A drone's arms are laid from above into open notches in the wall of a moulded hub. Each notch stays open round its arm and would let in rain and dust. Design what closes it.

- Datum: the point on the arm's axis straight below the outer edge of the wall's top.
- Arm: a tube 43 mm round with four flats 40 mm apart, blended with R10.
- Notch: a U of 23 mm radius below the axis. Its sides lean outward by 3 degrees up to the wall's top edge, 26 mm above the axis.
- Wall: 3 mm thick. Its outer face leans inward by 1.5 degrees toward the bottom, so at the axis it lies 0.7 mm behind the datum.
- A lid with a foam gasket closes down on the top edge, so nothing may stand above it there.
- The part is already on the arm when the arm drops in, and must keep its place under vibration.
- 12,000 a year.

The part has to hold itself on the tube and fill a shape that no standard grommet has. I press it in EPDM, in a mould that parts behind the collar.

The bore copies the tube's outline but is about 1 mm smaller all round, 37.9 mm across the flats. The rubber stretches by 5.5% and grips without glue, and the flats keep it from turning.

Behind the datum a 3 mm plug fills the notch. It is moulded smaller than the notch, because on the tube the bore grows by 1 mm a side. That lifts the plug's top by about 0.9 mm, and if it were moulded level with the wall's top edge, it would stand above it, where nothing may stand. So the top is moulded 25.1 mm above the axis and comes level on the tube, and the gasket runs across it. Its corners rise less and stay about 0.4 mm low, which the foam takes up, as the lid presses it by 1 mm.

The plug's sides and foot swell as much, and there the notch leaves only 3 mm over the tube's flats and 1.5 mm over its rounds. The notch's exact outline would squeeze the rubber by a quarter to two fifths, too much to slide in. So the plug's U has a radius of 22.5 mm, 0.5 mm less than the notch, which leaves a squeeze of an eighth to a quarter for the seal. The top corners lie outside the collar and grow only about 0.5 mm sideways, so the same inset would leave no squeeze there. The plug's sides therefore lean by 4 degrees, not 3, and reach the notch's outline at the top. As the notch widens upward, the plug slides down into it with the arm.

In front, a collar of 56 mm diameter and 12 mm length covers the joint round the U, where the notch is only 46 mm wide. The wall leans away from it, by 1.3 mm at the foot of the U, so there the seal is the 1.7 mm of plug that still lies in the notch. Its front edge is bevelled, and 28 shallow flutes run along its outside.

CAD program (CadQuery, mm):

```python
"""Boot."""

import math
import cadquery as cq

SHELL_TOP = 26
SHELL_WALL = 3
NOTCH_R, NOTCH_LEAN = 23, 3  # the hub's mould parts along the notch's edge
PLUG_R, PLUG_LEAN, PLUG_TOP = NOTCH_R - 0.5, NOTCH_LEAN + 1, SHELL_TOP - 0.9  # as moulded; on the tube the plug grows to fill the notch
BOOT_D, BOOT_L, BOOT_RIBS = 56, 12, 28
ARM_FLATS = 40
ARM_ROUND = 43
ARM_BLEND = 10
RUBBER_STRETCH = 1.055


def polar(r, angle, aside=0):
    """The point r out along a direction, and aside to its left."""
    c, s = math.cos(math.radians(angle)), math.sin(math.radians(angle))
    return (r * c - aside * s, r * s + aside * c)


def slope(degrees):
    return math.tan(math.radians(degrees))


def arm_section(grow=0):
    """The inner tube's outline, grown all round."""
    return (
        cq.Sketch()
        .circle(ARM_ROUND / 2 + grow)
        .rect(ARM_FLATS + 2 * grow, ARM_FLATS + 2 * grow, mode="i")
        .vertices()
        .fillet(ARM_BLEND + grow)
        .reset()
    )


def notch_section(r=NOTCH_R, lean=NOTCH_LEAN, top=SHELL_TOP + 1):
    """The U in the shell's wall that an arm drops into, or with its own radius and lean the plug for it."""
    y, z = polar(r, -lean)
    flare = y + (top - z) * slope(lean)
    return (
        cq.Workplane("YZ")
        .moveTo(-y, z)
        .threePointArc((0, -r), (y, z))
        .lineTo(flare, top)
        .lineTo(-flare, top)
        .close()
    )


boot = (
    cq.Workplane("XY")
    .polyline([(0, 0), (0, BOOT_D / 2), (BOOT_L - 3, BOOT_D / 2 - 0.6), (BOOT_L, BOOT_D / 2 - 3), (BOOT_L, 0)])
    .close()
    .revolve(360, (0, 0, 0), (1, 0, 0))
)
grooves = (
    cq.Workplane("YZ")
    .workplane(offset=2)
    .polarArray(BOOT_D / 2, 0, 360, BOOT_RIBS)
    .circle(1.2)
    .extrude(BOOT_L)
)
plug = notch_section(PLUG_R, PLUG_LEAN, PLUG_TOP).extrude(-SHELL_WALL)  # the plug that fills the shell's notch
bore = (
    cq.Workplane("YZ")
    .placeSketch(arm_section(ARM_FLATS / 2 * (1 / RUBBER_STRETCH - 1)))
    .extrude(BOOT_L, both=True)
)

result = boot.cut(grooves).union(plug).cut(bore)
```
